- Front panel of an exoskeleton's corset, over the wearer's belly. It keeps three belt closures in line and at their spacing while the corset is opened and shut.
- Datum: hip axis height.
- Closures: three webbing bands, each 50 mm high, centred 34, 98 and 162 mm above the datum. Each runs 48 mm between two steel rings.
- The corset's front edges behind it reach from 10 mm below to 210 mm above the datum.
- The belts' pull stays in the bands; this part carries only its own weight and stray tugs.
- The wearer bends forward when sitting. Sweat and washing.
- One per machine, 60 a year.

Without a common backing, three loose bands would twist and tangle each time the belts are drawn out. A single soft panel sewn to all three keeps them as one piece.

Its width equals the bands' free length, 48 mm, so it ends at the rings and doesn't get in the way of the belts that turn round them. It is 220 mm high and ends level with the corset's front edges. That leaves 19 mm below the lowest band and 23 mm above the highest.

As the belts' pull doesn't pass through it, 2 mm padded nylon is enough, and it folds with the wearer in sitting. It is cut flat with a heated die, which seals the edge against fraying, so it needs no hem. The corners are rounded by 8 mm, since a square corner of cloth curls and catches.

The model, in OpenSCAD:

```openscad
// Corset placket, drawn lying flat: y is the height above the hip axis.

$fn = 96;

CORSET_Z = [-10, 210];
PLACKET_T = 2;
BAND_L = 48;
CORNER_R = 8;

module oblong(x0, x1, y0, y1, r) {
    hull()
        for (x = [x0 + r, x1 - r], y = [y0 + r, y1 - r])
            translate([x, y])
                circle(r);
}

module flat_corset_placket() {
    linear_extrude(PLACKET_T)
        oblong(-BAND_L / 2, BAND_L / 2, CORSET_Z[0], CORSET_Z[1], CORNER_R);
}

flat_corset_placket();
```
